Two upright ribs, side by side, tie a drone's front landing gear to its fuselage; 120 a year.

Measure x aft from the rear face of the front-most frame and z up from the top of the gear strap. The frames are 3 mm plywood, 196.5 mm apart in the clear, each with a mortise 20.2 high and 3.2 wide centred at z 17. The strap is 46 wide, centred at x 74. A cover 2.4 mm thick lies on the strap and is slotted over the strap's width. The battery floor's underside is at z 35.5. Two battery straps, 20 × 1.5, pass beneath it at x 24 and 161.

A tapped aluminium plate for the screws, 40 long and 6 thick, crosses both ribs with its underside at z 12.5. Two M5 screws clamp strap to plate beside each rib with 5 kN apiece. A 3 g landing adds 330 N upwards per rib. It acts at the feet, which stand 80 mm ahead of the strap's centre, at x -6.

Clamping decides the material. Two screws squeeze 10 kN through the strip of rib between strap and plate. On 40 × 3 mm that is 83 MPa, which would crush plywood and is easy for 6061. The part is flat, so it is laser-cut from 3 mm sheet.

The foot is 46 mm long, as wide as the strap, and drops through the cover's slot; the rib's shoulders stay 0.4 mm above the cover. A slot 40.2 × 6.2 holds the tapped plate.

In a landing the rib is a beam between the frames. As the feet stand ahead of the strap, the front-most frame takes the whole load, 340 N. At the strap's centre, 74 mm behind it, that makes 25 N·m at most and about 40 MPa, which is little for 6061, so four 22 × 16 windows can come out. Tenons 20 mm high enter both frames. The front one's edge alone would press the plywood with some 38 MPa, so the top edge is also bonded along the floor. Two notches, 24 wide and 2 deep, clear the battery straps.

The model, in CadQuery:

```python
"""Gear rib. Tenoned into the front-most frame ("gear") and the one behind it ("front"), and bonded under the floor. Its foot bears on the strap.

x and z are the whole drone's: the brief's x 0 lies at 304 here, and its z 0 at 249.
"""

import cadquery as cq

BOND = 0.12  # epoxy line between the rib's top edge and the floor
PLY = 3
TAIL_JOINT_X = 1478
FRAMES_X = {"gear": 302.5, "front": 502, "rear": 958, "leg": 1332, "end": TAIL_JOINT_X - PLY / 2, "cone": TAIL_JOINT_X + PLY / 2}
FLOOR_Z = 286
TAB = 20
GEAR_X = 378
GEAR_Z = 249
GEAR_WIDTH = 46
GEAR_BLOCK, GEAR_PLATE, GEAR_PLATE_Z = (76, 130, 2.4), (40, 56, 6), 261.5  # the block closes the belly; the tapped plate lies in slots of the two ribs
GEAR_RIB = 3
GEAR_RIB_TAB_Z = 266
STRAPS_X = (328, 465)
STRAP = (20, 1.5)


def tabbed(x0, x1, tabs, reach):
    """Tenons that stand out of a plate's edge."""
    return (
        cq.Workplane("XZ")
        .pushPoints([((x0 + x1) / 2, y) for y in tabs])
        .rect(x1 - x0 + 2 * reach, TAB)
        .extrude(GEAR_RIB / 2, both=True)
    )


FLOOR_X = FRAMES_X["gear"] + PLY / 2, FRAMES_X["front"] - PLY / 2


def grown(span, by):
    return span[0] - by, span[1] + by


(x0, x1), (a, b), top, block_top = FLOOR_X, grown((GEAR_X, GEAR_X), GEAR_WIDTH / 2), FLOOR_Z - PLY / 2 - BOND, GEAR_Z + GEAR_BLOCK[2] + 0.4
low = GEAR_RIB_TAB_Z - TAB / 2

plate_slot = (
    cq.Workplane("XZ")
    .center(GEAR_X, GEAR_PLATE_Z + (GEAR_PLATE[2] + 0.2) / 2)
    .rect(GEAR_PLATE[0] + 0.2, GEAR_PLATE[2] + 0.2)
    .extrude(GEAR_RIB, both=True)
)
strap_notches = (
    cq.Workplane("XZ")
    .pushPoints([(x, top) for x in STRAPS_X])
    .rect(STRAP[0] + 4, 2 * STRAP[1] + 1)
    .extrude(GEAR_RIB, both=True)
    .edges("|Y")
    .fillet(1.5)
)
windows = (
    cq.Workplane("XZ")
    .pushPoints([(x, GEAR_RIB_TAB_Z + 1.5) for x in (328, 424, 452, 480)])
    .slot2D(22, 16)
    .extrude(GEAR_RIB, both=True)
)

rib = (
    cq.Workplane("XZ")
    .polyline([(x0, low - 2), (a, block_top), (a, GEAR_Z), (b, GEAR_Z), (b, block_top), (x1, low - 2), (x1, top), (x0, top)])
    .close()
    .extrude(GEAR_RIB / 2, both=True)
    .union(tabbed(x0, x1, [GEAR_RIB_TAB_Z], PLY))
    .cut(plate_slot)
    .cut(strap_notches)
    .cut(windows)
)

result = rib
```
